The shell is the turning outside of a conveyor drum motor. A flat belt without guides runs on it and must stay central. Heights count from its middle, plus toward the cable end.

- Diameter under the belt: 112 to 114 mm.
- Aluminium end housings butt against its ends, 340 mm apart. Their spigots, 108.08 mm across and 16 mm long, are pressed in with a retaining adhesive that also seals; the gear end's goes on to -92 as a skirt 107.2 mm across.
- Plastic ring gears, 107.2 mm across, lie between -100 and -30 and need 0.2 mm of room all round.
- An aluminium gear cover, 107.28 mm across, is pressed in from the gear end and must stop with its leading face at -13.1.
- A standing motor, 105 mm across its ears, lies between +20 and +94 and must not touch.
- Load: 2,000 N of belt tension over 300 mm, carried at ±194; 50 Nm if the belt jams.
- Oil inside at up to about 80 °C, splashes outside.
- 20,000 a year.

Every neighbour wants its own bore, so I start from drawn tube, 115 x 105 mm, and turn it. The tube is stainless steel 1.4301: the outside runs bare under the belt, and mild steel would rust there under splashes as soon as its oil film had gone. Stainless steel also grows less than the aluminium inside it, so the press fits tighten as the drum warms.

The middle third is a plain 113.3 mm, and both ends taper to 112.3 mm. This crown should keep the belt central.

Inside, the seats are 108 mm with a lead-in. The bore is 107.6 mm round the rings and 107.2 mm for the cover and round the motor. A land of the original 105 mm bore stays between -13.1 and 0 and stops the cover.

The wall is about 2.2 mm at the seats and 2.7 mm over the rings. Bending there is about 116,000 Nmm / 27,000 mm³ = 4 MPa, so the bores decide the wall, not the belt.

Each half is faced, crowned and bored in one chucking, which keeps seat and crown true to each other. It needs no coating and no oil film in store. The cutting fluid is washed off the seats before the adhesive goes on. Stainless steel and aluminium both let a retaining adhesive set only slowly, so the seats get its activator first.

The part in FreeCAD (millimetres):

```python
"""Shell."""

import FreeCAD as App
import Part
from FreeCAD import Vector

SHELL_L, SHELL_D, END_D = 340, 113.3, 112.3
TUBE_BORE = 105  # drawn tube 115 x 105, stainless steel 1.4301: the outside stays bare
SEAT_D = 108
SEAT_L = 16
GEAR_BORE = 107.6
MOTOR_BORE = 107.2
COLLAR = 11
BEARING_W = 10
BEARING_AT = 12
BEARING_SPAN = 50
PLANET_W = 8
SECOND_W = 12
LAST_W = 24
PLANET_HUB = 10
RUN, GAP, RING_FLOAT = 0.2, 1.5, 0.8  # play where pieces run on each other, where they pass, and along the stack of rings
CARRIER_H = 11
FIXED_T = 4
COVER_L = 16
FACE = SHELL_L / 2 + COLLAR
BEARING_2_AT = BEARING_AT + BEARING_SPAN
GEAR_HUB = BEARING_2_AT + BEARING_W + 1
FIXED_AT = GEAR_HUB + 2 + FIXED_T + GAP
RING_AT = FIXED_AT + RUN
HUB_OUT = (PLANET_HUB - PLANET_W) / 2
RING_3 = RING_AT - FACE
RING_2 = RING_3 + LAST_W
RING_1 = RING_2 + GAP + CARRIER_H + RUN + SECOND_W
RING_END = RING_1 + GAP + CARRIER_H + RUN + HUB_OUT + PLANET_W
COVER = RING_END + RING_FLOAT


def revolved(*corners):
    """A solid about z, from its section's corners: (r, z)."""
    points = [Vector(r, 0, z) for r, z in corners]
    section = Part.Face(Part.makePolygon(points + points[:1]))
    return section.revolve(Vector(0, 0, 0), Vector(0, 0, 1), 360)


def shell_half(side):
    """Corners of the outside and of the bore, from the middle to the cable end (1) or the gear end (-1). A land of the tube stops the gear cover."""
    end, seat, stop = SHELL_L / 2, SHELL_L / 2 - SEAT_L - 2, -COVER - COVER_L
    outside = [(SHELL_D / 2, SHELL_L / 6), (END_D / 2, end)]
    bore = [(SEAT_D / 2 + 0.4, end), (SEAT_D / 2, end - 1.5), (SEAT_D / 2, seat)]
    if side > 0:
        bore += [(MOTOR_BORE / 2, seat - 1.5), (MOTOR_BORE / 2, 2), (TUBE_BORE / 2, 0)]
    else:
        bore += [(GEAR_BORE / 2, seat - 1), (GEAR_BORE / 2, -COVER - 1), (MOTOR_BORE / 2, -COVER - 3), (MOTOR_BORE / 2, stop), (TUBE_BORE / 2, stop)]
    return [[(r, side * z) for r, z in corners] for corners in (outside, bore)]


(outside, bore), (gear_outside, gear_bore) = shell_half(1), shell_half(-1)
shell = revolved(*outside, *bore, *reversed(gear_outside + gear_bore))

result = shell
Part.show(result)
```
